Where a track's drive shaft leaves a sealed robot hull, this housing carries the shaft's bearings and keeps mud and water out. Measured outward from the hull's outer face, it holds two taper roller bearings 40 × 68 × 19 mm, seated from −12 and from 43, and a 48 × 68 × 7 mm shaft seal outside them. The hull wall is 7.94 mm thick with a 90.2 mm bore; behind it a reducer with a 90 mm locating bore takes six M10 screws on a 124 mm circle, which clamp everything together. Bonded sealing washers 10.7 × 16 × 1.5 mm go under their heads. The sprocket's hub begins at 74. The track pulls with up to 3.1 kN at 86, and the sprocket may also carry 2.6 kN of the robot's weight. 200 a year.

Pull and weight combine to √(3.1² + 2.6²) = 4.05 kN, acting outside both bearings. With bearing centres 55 mm apart, the outer one takes 4.05 × 88.5/55 = 6.5 kN. A barrel 88 mm across, bored to 60 mm, sees only about 5 MPa at the flange; the 10 mm wall over the bearings is there to keep their seats round.

Everything is concentric, so I turn it from C45. A 60 mm shoulder between the seats takes the outer rings' thrust. The outer seat runs on to the end, so one 68 mm bore takes bearing and seal.

The 89.9 mm spigot passes through the hull wall into the reducer's bore and centres the reducer on the shaft. The 12 mm flange has its O-ring groove, 144 to 152 mm across, outside the screw circle. The screw holes thus lie within the O-ring and would lead water past it, so the bonded washers under the heads must seal them. The barrel ends at 72, which leaves 2 mm to the turning hub.

The part in OpenSCAD (millimetres):

```openscad
// Cartridge.

$fn = 192;
eps = 0.01;

CLEAR = 11;  // M10
N7 = 0.016;
CARTRIDGE_CIRCLE = 124;
CARTRIDGE_END = 72;
INNER_SEAT = -12;
OUTER_SEAT = 43;
TAPER = [40, 68, 19];
CARTRIDGE_GROOVE = [144, 152, 2.3];  // inside, outside, depth: O-ring 145 x 3
FLANGE = 12;

// Revolves [diameter, height] corners about the z axis.
module spin(points) {
    rotate_extrude()
        polygon([for (p = points) [p[0] / 2, p[1]]]);
}

module on_circle(d, count, start = 0) {
    for (k = [0 : count - 1])
        rotate([0, 0, start + 360 * k / count])
            translate([d / 2, 0, 0])
                children();
}

// Corners of a ring.
function tube(outside, inside, start, end) =
    [[inside, start], [outside, start], [outside, end], [inside, end]];

module face_groove(inside, outside, depth) {
    spin(tube(outside, inside, -eps, depth));
}

CARTRIDGE_LINE = [
    [88, INNER_SEAT],
    [89.9, INNER_SEAT + 1],
    [89.9, 0],
    [160, 0],
    [160, FLANGE - 1],
    [158, FLANGE],
    [88, FLANGE],
    [88, CARTRIDGE_END - 1],
    [86, CARTRIDGE_END],
    [70, CARTRIDGE_END],
    [TAPER[1] - N7, CARTRIDGE_END - 1],
    [TAPER[1] - N7, OUTER_SEAT],
    [60, OUTER_SEAT],
    [60, INNER_SEAT + TAPER[2]],
    [TAPER[1] - N7, INNER_SEAT + TAPER[2]],
    [TAPER[1] - N7, INNER_SEAT + 1],
    [70, INNER_SEAT]
];

difference() {
    spin(CARTRIDGE_LINE);
    on_circle(CARTRIDGE_CIRCLE, 6)
        translate([0, 0, -eps])
            cylinder(d = CLEAR, h = FLANGE + 2 * eps);
    face_groove(CARTRIDGE_GROOVE[0], CARTRIDGE_GROOVE[1], CARTRIDGE_GROOVE[2]);
}
```
